The scraper shaft of a cooking machine turns in two taper roller bearings whose inner rings are clamped together on the shaft. A part between the rings must set the bearings' play, so that the fitter need not adjust it. 150 a year.

- Nominal distance between the rings' facing ends: 107 mm. It varies by some tenths from one housing to the next, and the play must come out at zero.
- The shaft between them is at most 40 mm thick.
- The rings' facing ends are 46.5 mm across; their cages begin at about 51 mm.
- The housing round it has a 60 mm bore, filled with grease.
- A central bolt clamps rings and spacer with up to 25 kN.
- It turns with the shaft at under 100 rpm.

The length does all the work, so the rest should cost as little as possible. I saw the spacer from 48.3 x 3.6 mm tube, a standard size. Its 41.1 mm bore clears the shaft by half a millimetre, and its outside stays clear of the cages.

It is cut slightly long. Both ends are then ground, parallel, until that pair of bearings has no play. Grinding a loose tube is quicker and surer than setting a nut by feel, and the setting can't drift.

The tube is C45. It stands in grease inside a sealed housing, so it needn't be stainless. At 25 kN its wall carries 25,000 / 506 = 49 MPa. Where it meets the ring, over 41.1 to 46.5 mm, the pressure is about 67 MPa. Neither marks the steel, so the play stays as ground.

The model, in OpenSCAD:

```openscad
// Spindle spacer. z runs along the shaft from a point 212 mm below the spacer, which stands from z = 212 to 319.

$fn = 96;

spin_bearing = [40, 68, 19, 19, 14.5];  // 32008: bore, outside, width over all, width of the inner ring, width of the outer ring
spin_low_s = 193;
spin_high_s = 338;
spin_spacer = [48.3, 3.6];
eps = 0.01;

spin_cones = [spin_low_s + spin_bearing[3], spin_high_s - spin_bearing[3]];

module cone_spacer(section, low, high) {
    d = section[0];
    wall = section[1];
    translate([0, 0, low])
        difference() {
            cylinder(d = d, h = high - low);
            translate([0, 0, -eps])
                cylinder(d = d - 2 * wall, h = high - low + 2 * eps);
        }
}

cone_spacer(spin_spacer, spin_cones[0], spin_cones[1]);
```
